- Closes the underside of a vise's nut housing and carries two springs that push the nut up.
- Datum: rear end and middle line of the housing's underside, which is 110 mm long and 34.8 mm wide. The recess around it is 35 mm wide, with 6.5 mm corner radii.
- Four M6 screws pass up through it, 6.5 and 103.5 mm from the rear end, 8 mm either side of the middle.
- Springs: 10 mm across, 34 and 78 mm from the rear end, up to 77 N each.
- Between them, centred at 56 mm, the nut's 28 × 11 mm yoke moves up and down.
- A cross shaft leaves 4.5 mm of free height below the housing.
- Grease and filings; 4,000 a year.

This is a flat cover with light loads, so it is laser cut from S235 sheet, tumbled and zinc plated.

Thickness is the one real choice. The springs bend the plate between its screws with 77 N × 27.5 mm = 2.1 N·m, and the yoke's opening leaves 20 mm of width to carry it. At 3 mm that gives about 70 MPa. A 1.5 mm sheet would reach some 280 MPa and yield; more than 4.5 mm would foul the shaft. With 3 mm, 1.5 mm stays free.

The opening is 31 × 14 mm, 1.5 mm clear of the yoke all round, yet its ends stop short of the springs' coils. The outline follows the housing at 110 × 34 mm, with its corners cut off by 6.5 mm to clear the recess. The four screw holes are 6.6 mm.

CAD program (CadQuery, mm):

```python
"""Spring plate. It shuts the nut block from below and seats the nut's springs.

x counts from the vise's swivel axis: the rear end of the block's underside is at x = 37, and its middle line is y = 0. The plate's top, z = 3, lies against the block.
"""

import cadquery as cq

M6_HOLE = 6.6
LEVER_X = 93
YOKE_L = 28
YOKE_T = 11
BLOCK_REAR = 51
BLOCK_FRONT = 133
BLOCK_CHAMFER = 6.5
FLANGE_L = 14
BLOCK_SCREW_OUT = 7.5
BLOCK_SCREW_Y = 8
SPRING_PLATE_W = 34
SPRING_PLATE_T = 3
YOKE_PLAY = 1.5
FLANGE = (BLOCK_REAR - FLANGE_L, BLOCK_FRONT + FLANGE_L)
BLOCK_SCREWS = [(x, y) for x in (BLOCK_REAR - BLOCK_SCREW_OUT, BLOCK_FRONT + BLOCK_SCREW_OUT) for y in (-BLOCK_SCREW_Y, BLOCK_SCREW_Y)]


yoke_window = (
    cq.Workplane("XY", origin=(LEVER_X, 0, 0))
    .rect(YOKE_L + 2 * YOKE_PLAY, YOKE_T + 2 * YOKE_PLAY)
    .extrude(SPRING_PLATE_T)
    .edges("|Z")
    .fillet(YOKE_PLAY)
)

plate = (
    cq.Workplane("XY", origin=(FLANGE[0], 0, 0))
    .box(FLANGE[1] - FLANGE[0], SPRING_PLATE_W, SPRING_PLATE_T, centered=(False, True, False))
    .edges("|Z")
    .chamfer(BLOCK_CHAMFER)
    .faces(">Z")
    .workplane(origin=(0, 0, 0))
    .pushPoints(BLOCK_SCREWS)
    .hole(M6_HOLE)
    .cut(yoke_window)
)

result = plate
```
